- Carries the sewn eye of a robot's safety rope, so that the rope doesn't bend round a bare bolt.
- Rope: 11 mm, low stretch. A catch pulls with 3.6 kN, square to the bolt.
- Bolt: M12, through two 2.5 mm stainless cheeks that stand 45 mm apart. They are drawn together by the bolt and must not bend inward.
- The end of a square tube lies 34.8 mm from the bolt's axis; the rope has to pass between.
- Outdoors, always wet or dusty. 20 a year.

The part is a spool and a spacer in one. It is 45 mm long, so the bolt clamps the cheeks against its ends and they stay straight. The bore is 13 mm, for the M12 bolt.

The groove's root is 32 mm across, which bends the rope far more gently than a 12 mm bolt would. The outside is 44 mm, so the groove is 6 mm deep and takes half of the 11 mm rope. Its floor is 8 mm wide and its flanks slope out to 28 mm, so they guide the rope to the middle without pinching it. On the root the rope reaches about 27 mm from the axis, clear of the tube's end.

The catch presses on the bolt with 3,600 N / (12 × 45 mm) = 6.7 MPa, which is little for 6061-T6. For 20 pieces a year it is simply turned off the bar.

The part in CadQuery (millimetres):

```python
"""Rope thimble."""

import cadquery as cq

ARM_W = 45
THIMBLE_D, THIMBLE_GROOVE = 44, 6
CLEARANCE = {3: 3.4, 4: 4.5, 5: 5.5, 6: 6.6, 8: 9, 10: 11, 12: 13}

# A closed (radius, z) profile, ready to revolve about Z.
THIMBLE_PROFILE = [
    (CLEARANCE[12] / 2, 0), (THIMBLE_D / 2, 0), (THIMBLE_D / 2, ARM_W / 2 - 14), (THIMBLE_D / 2 - THIMBLE_GROOVE, ARM_W / 2 - 4),
    (THIMBLE_D / 2 - THIMBLE_GROOVE, ARM_W / 2 + 4), (THIMBLE_D / 2, ARM_W / 2 + 14), (THIMBLE_D / 2, ARM_W), (CLEARANCE[12] / 2, ARM_W),
]

result = cq.Workplane("XZ").polyline(THIMBLE_PROFILE).close().revolve(360, (0, 0, 0), (0, 1, 0))
```
